Three eyes on a log grapple turn on 25 mm pins: both ends of its hydraulic cylinder and the hanger. Each eye has a plain 30 mm bore lined by two of these parts, one pressed in flush from each face. The eyes are 36, 42 and 50 mm wide, and a 6 mm hole in the middle of each brings in grease. The cylinder loads an eye with up to 21.4 kN while it rocks slowly in wet and dirt. One pattern should serve all three, at 1,800 pieces a year, and a depot must be able to replace it.

The narrowest eye sets the length. Two bushes of 15 mm leave 6 mm between them in the 36 mm eye, just the width of the grease hole, so grease reaches the pin without a hole in the bush. The wider eyes simply hold more grease between the pair.

Each bush takes half of 21.4 kN, and its pressure is 10,700 / (25 × 14) = 31 MPa. Phosphor bronze bears that at slow rocking speed and spares the pin. It is turned from cored bar to 30.06 mm outside, for a press fit, and 25.06 mm inside, which closes to about 25 mm once fitted. Both ends have the same 0.5 mm chamfers, so it cannot be put in the wrong way round.

The part in build123d (millimetres):

```python
"""Eye bush."""

from build123d import *

UP = (Align.CENTER, Align.CENTER, Align.MIN)
EDGE = 0.5  # broken edges and lead-ins
PRESS = 0.06  # bushes in their seats
PIN_HOLE = 25
BUSH_SEAT = 30
BUSH_BORE = PIN_HOLE + PRESS  # closes to 25 in its seat
EYE_BUSH_L = 15
outside = BUSH_SEAT + PRESS
bore = BUSH_BORE
length = EYE_BUSH_L
edge = EDGE

with BuildPart() as ring:
    Cylinder(outside / 2, length, align=UP)
    Hole(bore / 2)
    if edge:
        chamfer(ring.edges().filter_by(GeomType.CIRCLE), edge)

result = ring.part
```
